A toy truck for children from three years needs a cab that clicks onto its body and can itself be built on. Sizes are from the axis of the connecting plug, at the cab's underside; forward is positive.

- The plug stands 8 mm up into the cab. It springs to 9 mm, with a groove 8 mm across from 2.5 to 4.7 mm up. A ring 20 mm across carries the cab around it.
- Hold on the plug, and let go at about 20 N.
- Offer 9 mm building holes on a 15 mm grid in both sides and the roof, in material 4 mm thick.
- Carry 150 g on the roof, 30 mm behind the plug.
- Stay within 35 mm of the centre line up to 11 mm high (wheels), 66 mm behind the plug (bucket) and 65 mm in height.
- 50,000 a year.

The cab bears on the ring with the end of the collar round the plug's hole, which has a radius of 6.5 mm. The load sits 30 mm behind its middle, so it pulls on the plug with 1.5 x (30 - 6.5) / 6.5 = 5.4 N. One clicked joint of 20 N is enough, though only friction stops the cab from swivelling.

I mould it in ABS. The sides are 2.6 mm thick at most and 1.8 mm beside the deck's hollow, and beads along the edges and window add 1.4 mm. With collars no higher than these beads, the draft inside would leave 3.5, 3.7 and 3.9 mm at the side holes, from the lowest up, and miss the 4 mm asked for by up to 0.5 mm. So the collars of these holes stand out 0.5, 0.3 and 0.15 mm further, which makes 4 mm at each. Each side has three holes, 30 mm behind the plug, and the roof has three more. That gives a cab 60 mm long, 57 wide over the lowest collars and 56.5 high.

The front deck is 14 mm high and hollow below, with a collar round the plug's hole. Two nibs, 8.85 mm across, stand 4.35 mm up and catch in the groove. Their ramps let a child's pull free them.

The space between the sides widens downward behind the deck and upward over it, so both mould halves draw. A side core forms each flank.

The part in CadQuery (millimetres):

```python
"""Cab. x = 0 is at the side and roof holes, 30 mm behind the plug's axis; z = 0 is the underside."""

import math
import cadquery as cq

PITCH = 15
HOLE_D = 9  # the building hole, which every plug fits
PLATE_T = 4  # rings, and plates over their beads
WEB_T = 2.6  # plates between their beads
BEAD_W, BEAD_R = 2.4, 1
COLLAR_D = 14
LEAD_IN = 0.5
PLUG_L = 19
PLUG_HEAD_L = 3.3
NIB_AT, NIB_D, NIB_W, NIB_RAMP = PLUG_HEAD_L + 0.35, 8.85, 3, 15  # nibs click in behind the head, this far from the plug's tip, and let go at about 20 N
DRAFT = 0.75
BORE_DRAFT = 0.6
AXLE_X = 2 * PITCH
CASE_W = 56
TOP_DEPTH = 7
CAB_REAR, CAB_FRONT, CAB_H, CAB_ROOF_X, CAB_NOSE_Z = -15, 45, 56.5, 24.5, 17.5
CAB_HEEL_R, CAB_BROW_R, CAB_CORNER_R = 15, 5, 2.6
CAB_HOLE_Z, ROOF_FRONT = 13, 9
COLLAR_RISE = (0.5, 0.3, 0.15)  # the side holes' collars, from the lowest up, stand out this far past the other beads, to make up for the draft inside
DECK_X, DECK_H = 16.5, 14
DECK_NIB_Z = PLUG_L - TOP_DEPTH - PLATE_T - NIB_AT
WINDOW = [(13.7, 15), (36.8, 15), (19.2, 47.3), (13.7, 47.3)]
WINDOW_R, WINDOW_HEEL_R = 1.2, 5
CAB_INNER_Y = CASE_W / 2 - PLATE_T


def slope(degrees):
    return math.tan(math.radians(degrees))


def rounded(points, corners):
    """A closed outline through these points, with a radius at each of the (point, radius) corners."""
    wire = cq.Wire.makePolygon([cq.Vector(*p) for p in points], close=True)
    for corner, r in corners:
        nearest = min(wire.Vertices(), key=lambda v: (v.Center() - cq.Vector(*corner)).Length)
        wire = wire.fillet2D(r, [nearest])
    return wire


def pad(x0, x1, y0, y1, r):
    """A rectangle between these bounds."""
    return cq.Sketch().rect(x1 - x0, y1 - y0).vertices().fillet(r).reset().moved(cq.Location(cq.Vector((x0 + x1) / 2, (y0 + y1) / 2, 0)))


def drafted(outline, z0, z1):
    """Stands an outline on z0 and draws it to z1, narrowing on the way."""
    return cq.Workplane(origin=(0, 0, z0)).placeSketch(outline).extrude(z1 - z0, taper=DRAFT)


def turned(profile):
    """A body of revolution about z, from (r, z) points."""
    return cq.Workplane("XZ").polyline(profile).close().revolve(360, (0, 0, 0), (0, 1, 0))


def post(d, z0, z1):
    """A round boss, d across at z1 and wider toward its root at z0."""
    return turned([(0, z0), (d / 2 + abs(z1 - z0) * slope(DRAFT), z0), (d / 2, z1), (0, z1)])


def building_hole(z0, z1):
    """A through hole for a plug, with a lead-in at each end."""
    r = HOLE_D / 2
    return turned([(0, z0), (r + LEAD_IN, z0), (r, z0 + LEAD_IN), (r, z1 - LEAD_IN), (r + LEAD_IN, z1), (0, z1)])


def nibs(z):
    """Two nibs in a bore, which lie in a plug's groove. Toward the plug's tip they are ramped, so that a child's pull frees it."""
    r, root = NIB_D / 2, HOLE_D / 2 + LEAD_IN + 0.1
    ring = turned([(r, z - 0.1), (r, z), (root, z + (root - r) / slope(NIB_RAMP)), (root, z - (NIB_AT - PLUG_HEAD_L))])
    return ring.intersect(cq.Workplane(origin=(0, 0, z)).box(NIB_W, COLLAR_D, COLLAR_D))


def bead(outer, inner, z0, z1):
    """A raised border with rounded edges."""
    border = cq.Workplane().add([outer, inner]).toPending().extrude(z1 - z0)
    return border.faces(">Z").edges().fillet(BEAD_R).translate((0, 0, z0))


def cab_side():
    """One side of the cab, lying flat with its beads up."""
    outline = rounded(
        [(CAB_REAR, 0), (CAB_FRONT, 0), (CAB_FRONT, CAB_NOSE_Z), (CAB_ROOF_X, CAB_H), (CAB_REAR, CAB_H)],
        [((CAB_REAR, 0), CAB_HEEL_R), ((CAB_FRONT, CAB_NOSE_Z), CAB_BROW_R), ((CAB_ROOF_X, CAB_H), CAB_BROW_R), ((CAB_REAR, CAB_H), CAB_CORNER_R)],
    )
    window = rounded(WINDOW, [(corner, WINDOW_HEEL_R if corner == WINDOW[0] else WINDOW_R) for corner in WINDOW])
    holes = [(0, CAB_HOLE_Z + k * PITCH) for k in range(3)]
    side = cq.Workplane().add([outline, window]).toPending().extrude(WEB_T)
    side = side.cut(cq.Workplane().pushPoints(holes).circle(HOLE_D / 2).extrude(WEB_T))
    side = side.union(bead(outline, outline.offset2D(-BEAD_W)[0], WEB_T, PLATE_T))
    side = side.union(bead(window.offset2D(BEAD_W)[0], window, WEB_T, PLATE_T))
    for hole, rise in zip(holes, COLLAR_RISE):
        outer, inner = (cq.Wire.makeCircle(d / 2, cq.Vector(*hole), cq.Vector(0, 0, 1)) for d in (COLLAR_D, HOLE_D))
        side = side.union(bead(outer, inner, WEB_T, PLATE_T + rise))
    return side


def cab_rooms(reach):
    """The space between the cab's sides: behind the deck it widens downward, over the deck upward. Both run on by reach."""
    lean = slope(0.6)
    behind = [(CAB_INNER_Y + (CAB_H + reach) * lean, -reach), (CAB_INNER_Y, CAB_H), (CAB_INNER_Y, CAB_H + reach)]
    over = [(CAB_INNER_Y, -reach), (CAB_INNER_Y, DECK_H), (CAB_INNER_Y + (CAB_H + reach - DECK_H) * lean, CAB_H + reach)]
    rooms = []
    for half, x0, x1 in ((behind, CAB_REAR - reach, DECK_X), (over, DECK_X, CAB_FRONT + reach)):
        outline = half + [(-y, z) for y, z in reversed(half)]
        rooms.append(cq.Workplane("YZ", origin=(x0, 0, 0)).polyline(outline).close().extrude(x1 - x0))
    return rooms


under, span = CAB_H - PLATE_T, CAB_INNER_Y + 1
cab = cab_side().rotate((0, 0, 0), (1, 0, 0), 90).translate((0, -CAB_INNER_Y, 0))
cab = cab.union(cab.mirror("XZ"))
for room in cab_rooms(1):
    cab = cab.cut(room)
roof = rounded(
    [(CAB_REAR + 0.1, under), (ROOF_FRONT - 0.1, under), (ROOF_FRONT, CAB_H), (CAB_REAR, CAB_H), (CAB_REAR, CAB_H - CAB_CORNER_R)],
    [((CAB_REAR, CAB_H), CAB_CORNER_R - 0.01)],
)
deck = rounded(
    [(DECK_X + 0.2, 0), (CAB_FRONT, 0), (CAB_FRONT - 0.25, DECK_H), (DECK_X, DECK_H)],
    [((CAB_FRONT - 0.25, DECK_H), 0.6)],
)
for beam in (roof, deck):
    cab = cab.union(cq.Workplane().add(beam).toPending().extrude(span, both=True).rotate((0, 0, 0), (1, 0, 0), 90))
# roof and deck are hollow underneath
cab = cab.cut(drafted(pad(CAB_REAR + 3, ROOF_FRONT - 3, 0.8 - CAB_INNER_Y, CAB_INNER_Y - 0.8, 1), under, CAB_H - WEB_T))
cab = cab.cut(drafted(pad(DECK_X + BEAD_W, CAB_FRONT - BEAD_W, -CAB_INNER_Y - 0.8, CAB_INNER_Y + 0.8, 1), 0, DECK_H - BEAD_W))
for k in (-1, 0, 1):
    cab = cab.union(post(COLLAR_D - 1, CAB_H - 1, under).translate((0, k * PITCH, 0)))
    cab = cab.cut(building_hole(under, CAB_H).translate((0, k * PITCH, 0)))
low, high = (HOLE_D / 2 + length * slope(BORE_DRAFT) for length in (DECK_NIB_Z, DECK_H - DECK_NIB_Z))
bore = turned([(0, 0), (low + LEAD_IN, 0), (low, LEAD_IN), (HOLE_D / 2, DECK_NIB_Z), (high, DECK_H - LEAD_IN), (high + LEAD_IN, DECK_H), (0, DECK_H)])
cab = cab.union(post(COLLAR_D - 1, DECK_H - 1, 0).translate((AXLE_X, 0, 0)))
cab = cab.cut(bore.translate((AXLE_X, 0, 0)))
cab = cab.union(nibs(DECK_NIB_Z).translate((AXLE_X, 0, 0)))

result = cab
```
